A code-reading camera of 0.26 kg looks down at the floor from the middle of a robot. Design what holds it.

With the camera's axis as datum (x across, y rearward, in mm), the chassis has two level ribs at the same height, x ±75, with M5 threads at y ±18 on both and a further one at (75, −96). The camera hangs between them, from four M4 screws on a 44 mm square, and its cable leaves upward through a 16 mm neck on the axis.

That cable and a speaker's lead then run forward beneath a lift frame that moves up and down. They must be tied down at (98, −135) and (98, −225), so that they can't rise into it; the frame comes down to 46 mm above the ribs. Yearly need: 500.

Both ribs are level, so a flat plate bridges them and no bend is needed: 3 mm DC01, laser-cut and zinc plated. The main field is 170 x 60 mm. It has four 5.5 mm holes for the ribs, four 4.5 mm holes for the camera, and a 24 mm hole in the middle that clears the neck and lets the cable bend away.

The tie points lie far ahead of the camera, so the same plate grows an arm. It runs forward over the rib at x 75, takes the fifth screw at y −96, and runs on 20 mm wide to y −245. Beyond that screw it overhangs by about 150 mm, which is acceptable because it carries only two leads. Cable ties go round the arm, so it needs no slots.

CAD program (CadQuery, mm):

```python
"""Camera plate."""

import cadquery as cq

SPINE_X = 75
SHEET = 3
FINGER = 20
LEAD_ARM = (98, -245)
LEAD_ARM_SCREW = -96
CAMERA_PLATE, CAMERA_PLATE_SCREWS, CAMERA_SCREWS = (170, 60), 36, 44
FREE = {3: 3.4, 4: 4.5, 5: 5.5, 6: 6.6, 8: 9, 10: 11}


def corners_of(size, about=(0, 0)):
    return [(about[0] + i * size[0] / 2, about[1] + j * size[1] / 2) for i, j in ((-1, -1), (1, -1), (1, 1), (-1, 1))]


SPINE_SCREWS = corners_of((2 * SPINE_X, CAMERA_PLATE_SCREWS)) + [(SPINE_X, LEAD_ARM_SCREW)]


def patch(x0, x1, y0, y1, radius):
    """A rectangle of sheet with rounded corners."""
    return (
        cq.Workplane("XY")
        .center((x0 + x1) / 2, (y0 + y1) / 2)
        .rect(x1 - x0, y1 - y0)
        .extrude(SHEET)
        .edges("|Z")
        .fillet(radius)
    )


CAMERA_PLACES = corners_of((CAMERA_SCREWS, CAMERA_SCREWS))

part = (
    cq.Workplane("XY")
    .rect(*CAMERA_PLATE)
    .extrude(SHEET)
    .edges("|Z")
    .fillet(6)
    .union(patch(SPINE_X - FINGER / 2, LEAD_ARM[0] + FINGER / 2, LEAD_ARM_SCREW - FINGER / 2, 0, 6))
    .union(patch(LEAD_ARM[0] - FINGER / 2, LEAD_ARM[0] + FINGER / 2, LEAD_ARM[1], LEAD_ARM_SCREW + FINGER, 6))
)
for places, diameter in ((SPINE_SCREWS, FREE[5]), (CAMERA_PLACES, FREE[4]), ([(0, 0)], 24)):
    part = part.faces(">Z").workplane(origin=(0, 0, 0)).pushPoints(places).hole(diameter)

result = part
```
